Dead weight is wanted in both rear corners of a driverless stacker, at least 105 kg a side and as far back as it will go. Seen from above, with x from the truck's middle and y forward, each pocket runs from a web at x 191 to a skirt at x 394, and from a bulkhead at y 205 back to the skirt's slanted tail, whose inner face goes from y −178 at the web to y −138 at the outside with a 79 mm corner radius. Ahead of y 92 a side wall at x 388 takes the skirt's place, and two weld nuts on the skirt, at y 8, z 148 and 195, reach in to x 386. The floor is at z 45 and a tank hangs at z 310. M10 threads wait in the 10 mm floor at x ±290, y −50 and 140. It is dry indoors, a crane lowers the weight in, and 150 trucks are built a year.

Steel plate is the cheapest weight that fills an odd corner. I flame-cut S235, 80 mm thick, and stack three pieces a side to z 285, which leaves room for the bolt heads under the tank. A piece weighs 63,200 mm² × 80 mm × 7.85 g/cm³ = 39.7 kg, so a side has 119 kg.

The outline follows the pocket at about 7 mm, and 12 mm from the outer skirt, which leaves 6 mm at the side wall and 4 mm at the weld nuts, so a rough flame-cut edge and a swinging crane load still go in. It is 184 mm wide and 367 mm long at the web, with a 72 mm radius at the skirt's corner.

Both 12 mm holes lie on the piece's centre line. Turned over, it therefore fits the other side, and one cutting program serves all 900 a year. The holes are drilled afterwards, since a flame cuts no clean 12 mm hole through 80 mm of plate. M10 × 250 bolts pass 240 mm of steel and use the floor's full thread.

The model, in FreeCAD:

```python
"""Ballast wing, drawn for the right side: x from its bolts' line, 290 mm from the truck's middle, y as on the truck, z up from its own underside."""

import FreeCAD as App
import Part
from FreeCAD import Vector
from math import acos, atan2, cos, degrees, radians, sin, tan

HALF = 400
SKIRT_T = 6
TAIL_Y, TAIL_X, CORNER_Y, CORNER_R = -203, 95, -143, 85
TAIL_ANGLE = degrees(atan2(CORNER_Y - TAIL_Y, HALF - TAIL_X))
REAR_BULK_Y = 205
WELL_X, WEB_T = 181, 10
SLAB_HOLE = 12
WING_X = 290
WING_W = 184
WING_T = 80
WING_BOLTS = (-50, 140)


def outline(points):
    """The face inside the points; a third number rounds that corner."""
    corners = []
    for k, p in enumerate(points):
        here = Vector(*p[:2])
        a, b = ((Vector(*points[j % len(points)][:2]) - here).normalize() for j in (k - 1, k + 1))
        if len(p) == 3 and p[2]:
            half = acos(a.dot(b)) / 2
            middle = (a + b).normalize()
            corners.append((here + a * (p[2] / tan(half)), here + middle * (p[2] / sin(half) - p[2]), here + b * (p[2] / tan(half))))
        else:
            corners.append((here,))
    edges = []
    for corner, following in zip(corners, corners[1:] + corners[:1]):
        if len(corner) == 3:
            edges.append(Part.Arc(*corner).toShape())
        if (corner[-1] - following[0]).Length > 1e-6:
            edges.append(Part.LineSegment(corner[-1], following[0]).toShape())
    return Part.Face(Part.Wire(edges))


def shifted(points, x, y):
    return [(p[0] + x, p[1] + y) for p in points]


def holes(d, spots, depth):
    """Through holes along z."""
    return [Part.makeCylinder(d / 2, depth + 2, Vector(x, y, -1)) for x, y in spots]


def skirt_inside(x):
    """The y of the skirt's inner face on its slanted stretch."""
    return TAIL_Y + SKIRT_T / cos(radians(TAIL_ANGLE)) + (abs(x) - TAIL_X) * tan(radians(TAIL_ANGLE))


def floor_wing(gap):
    """The rear corner of the floor, that gap inside the skirt."""
    x = HALF - SKIRT_T - gap
    drop = gap / cos(radians(TAIL_ANGLE))
    return [(WELL_X + WEB_T + gap, skirt_inside(WELL_X + WEB_T + gap) + drop), (x, skirt_inside(x) + drop, CORNER_R - SKIRT_T - gap)]


def make_ballast_wing():
    inner, outer = shifted(floor_wing(7), -WING_X, 0)
    profile = outline([(*inner, 10), (WING_W / 2, outer[1], CORNER_R - 13), (WING_W / 2, REAR_BULK_Y - 7, 15), (inner[0], REAR_BULK_Y - 7, 15)])
    part = profile.extrude(Vector(0, 0, WING_T))
    return part.cut(holes(SLAB_HOLE, [(0, y) for y in WING_BOLTS], WING_T))


result = make_ballast_wing()
Part.show(result)
```
